We need the lower arm of a scissor jack: two per jack, 400 a year, cut and folded without press tools.

Datum is the foot pin, 7.7 mm thick. The elbow pivot, 21.7 mm thick, is 160 mm away. The foot's cheeks are 41 mm apart inside. At the elbow a 34 mm wide upper arm folds in between your sides, and 28 mm washers close the pivot outside them, 41 mm apart. The arm swings from 13.6 to 82.4 degrees above level. A level screw passes through the elbow; on the arm's outer, lower side it carries a bearing in a cup 28 mm across.

An identical arm swings the other way on a second pin, 35 mm from yours. The two must keep equal angles by themselves. Each arm is pushed end to end with up to 3.8 kN. Greased pivots, dusty hall.

A long, thin part under 3.8 kN of push wants a channel. I fold it from 2.5 mm S235, 40 mm wide outside, which leaves 0.5 mm to each cheek. Inside it is 35 mm, so the 34 mm arm folds in.

Lips along the open edges stiffen them. They lean outwards, because the upper arm needs the inside. The weakest section is at the slots beside the lips: 3.8 kN on the flanges' 74 mm², 4.6 mm off centre, gives about 150 MPa.

The web stops at 143 mm, so the screw's bearing passes its end with almost 5 mm to spare when the arm is steep.

To keep the angles equal, five gear teeth of module 2.5 are cut round the foot hole; a 14-tooth pitch circle fits the 35 mm between pins. The two sides are half a tooth apart, so the arm meshes with its own copy. One millimetre of backlash suits laser-cut teeth and lets the angles differ by 1.6 degrees. The arm is laser cut, folded and painted.

The part in FreeCAD (millimetres):

```python
"""Lower arm."""

import FreeCAD as App
import Part
from FreeCAD import Vector
from math import acos, cos, degrees, radians, sin, sqrt, tan

SHEET, BEND_R, PLAY = 2.5, 2.5, 0.5
ARM_L = 160
UPPER_ARM_W = 34
LOWER_ARM_W = UPPER_ARM_W + 2 * (SHEET + PLAY)
WEB_DROP = 17  # from the line of the pivots to the back of the web
FLANGE_ROOT = WEB_DROP - SHEET - BEND_R
ARM_WAIST = 9
LIP_ROOT, LIP_H, LIP_ANGLE = 4, 5, 60
LOWER_LIP = (24, 136)
LOWER_EAR_R = 18
WEB_END = ARM_L - 17
LOWER_WEB = (20, WEB_END)
LOWER_WEB_HOLE_X = 122
WEB_HOLE = 9
MODULE, TEETH, SECTOR_TEETH, PRESSURE_ANGLE = 2.5, 14, 5, 20
BACKLASH, DEDENDUM = 1, 3.5  # the teeth stay free when the load takes up the pins' play
PIVOT_X = MODULE * TEETH / 2
PIVOT_HOLE = 8
ELBOW_HOLE = 22


def polar(radius, angle):
    return radius * cos(radians(angle)), radius * sin(radians(angle))


def prism(curves, direction):
    """A closed outline, extruded."""
    wire = Part.Wire([curve.toShape() for curve in curves])
    return Part.Face(wire).extrude(direction)


def tooth_half_angle(radius):
    """Half the angle that an involute tooth spans at this radius."""
    def involute(angle):
        return degrees(tan(angle) - angle)
    pressure = radians(PRESSURE_ANGLE)
    at_pitch = 90 / TEETH - degrees(BACKLASH / 4 / PIVOT_X)
    return at_pitch + involute(pressure) - involute(acos(PIVOT_X * cos(pressure) / radius))


def arm_flange(width, ear_r, lip, side):
    """A flange with its gear sector. The two sides are half a tooth apart, so an arm meshes with its own copy."""
    def at(x, z):
        return Vector(x, side * (width - SHEET) / 2 - SHEET / 2, z)
    pitch = 360 / TEETH
    first = 90 + side * pitch / 4
    root, base, tip = PIVOT_X - DEDENDUM, PIVOT_X * cos(radians(PRESSURE_ANGLE)), PIVOT_X + MODULE
    flank = [(r, tooth_half_angle(r)) for r in (base, PIVOT_X + MODULE / 8, tip)]
    tooth = [(r, -a) for r, a in flank] + [(tip, 0)] + flank[::-1] + [(root, pitch / 2)]
    points = [at(*polar(r, first + k * pitch + a)) for k in range(SECTOR_TEETH) for r, a in tooth][:-1]
    throat = at(*polar(root, first - pitch / 2))
    heel = at(-PIVOT_HOLE, -FLANGE_ROOT)
    ear_start, ear_end = at(ARM_L - sqrt(ear_r**2 - FLANGE_ROOT**2), -FLANGE_ROOT), at(ARM_L, ear_r)
    outline = [Part.LineSegment(throat, points[0])]
    for k in range(0, len(points) - 2, 2):
        outline.append(Part.Arc(points[k], points[k + 1], points[k + 2]))
    outline += [
        Part.LineSegment(points[-1], heel),
        Part.LineSegment(heel, ear_start),
        Part.Arc(ear_start, at(ARM_L + ear_r, 0), ear_end),
        Part.Arc(ear_end, at(ARM_L / 2, ARM_WAIST), throat),
    ]

    # room for the lip, with a round relief at each end
    start, end = lip
    top = LIP_ROOT + ear_r
    corners = [
        at(start, LIP_ROOT),
        at(end, LIP_ROOT),
        at(end + SHEET, LIP_ROOT),
        at(end + SHEET, top),
        at(start - SHEET, top),
        at(start - SHEET, LIP_ROOT),
    ]
    notch = [
        Part.LineSegment(corners[0], corners[1]),
        Part.Arc(corners[1], at(end + SHEET / 2, LIP_ROOT - SHEET / 2), corners[2]),
        Part.LineSegment(corners[2], corners[3]),
        Part.LineSegment(corners[3], corners[4]),
        Part.LineSegment(corners[4], corners[5]),
        Part.Arc(corners[5], at(start - SHEET / 2, LIP_ROOT - SHEET / 2), corners[0]),
    ]

    thickness = Vector(0, SHEET, 0)
    pivot_hole = Part.makeCylinder(PIVOT_HOLE / 2, SHEET, at(0, 0), Vector(0, 1, 0))
    elbow_hole = Part.makeCylinder(ELBOW_HOLE / 2, SHEET, at(ARM_L, 0), Vector(0, 1, 0))
    return prism(outline, thickness).cut(pivot_hole).cut(elbow_hole).cut(prism(notch, thickness))


def arm_lip(start, end):
    """A flared lip with its bend, along x. It grows from z = 0 and leans out over the flange's face at y = 0."""
    def on_bend(radius, angle):
        y, z = polar(radius, 180 - angle)
        return Vector(start, BEND_R + y, z)
    c, s = polar(1, LIP_ANGLE)
    flare = Vector(0, LIP_H * s, LIP_H * c)
    inner = [on_bend(BEND_R, a) for a in (0, LIP_ANGLE / 2, LIP_ANGLE)]
    outer = [on_bend(BEND_R + SHEET, a) for a in (0, LIP_ANGLE / 2, LIP_ANGLE)]
    outline = [
        Part.Arc(inner[0], inner[1], inner[2]),
        Part.LineSegment(inner[2], inner[2] + flare),
        Part.LineSegment(inner[2] + flare, outer[2] + flare),
        Part.LineSegment(outer[2] + flare, outer[2]),
        Part.Arc(outer[2], outer[1], outer[0]),
        Part.LineSegment(outer[0], inner[0]),
    ]
    return prism(outline, Vector(end - start, 0, 0))


def channel_back(width, start, end):
    """The web of a channel with its two bends, along x, lying on z = 0."""
    def rounded_bar(size, radius):
        bar = Part.makeBox(end - start, size, size, Vector(start, -size / 2, (width - size) / 2))
        return bar.makeFillet(radius, [e for e in bar.Edges if e.BoundBox.XLength > 1])
    height = BEND_R + SHEET
    back = Part.makeBox(end - start, width, 2 * height, Vector(start, -width / 2, -height))
    return (
        rounded_bar(width, BEND_R + SHEET)
        .cut(rounded_bar(width - 2 * SHEET, BEND_R))
        .common(back)
    )


width = LOWER_ARM_W
ear_r = LOWER_EAR_R
web = LOWER_WEB
lip = LOWER_LIP
hole_x = LOWER_WEB_HOLE_X

web_hole = Part.makeCylinder(WEB_HOLE / 2, SHEET, Vector(hole_x, 0, -WEB_DROP))
part = channel_back(width, *web).translated(Vector(0, 0, -WEB_DROP)).cut(web_hole)
for side in (-1, 1):
    part = part.fuse(arm_flange(width, ear_r, lip, side))
flare = arm_lip(*lip)
mirrored_flare = flare.mirror(Vector(0, 0, 0), Vector(0, 1, 0))
part = part.fuse(flare.translated(Vector(0, width / 2, LIP_ROOT)))
part = part.fuse(mirrored_flare.translated(Vector(0, -width / 2, LIP_ROOT)))

result = part.removeSplitter()
Part.show(result)
```
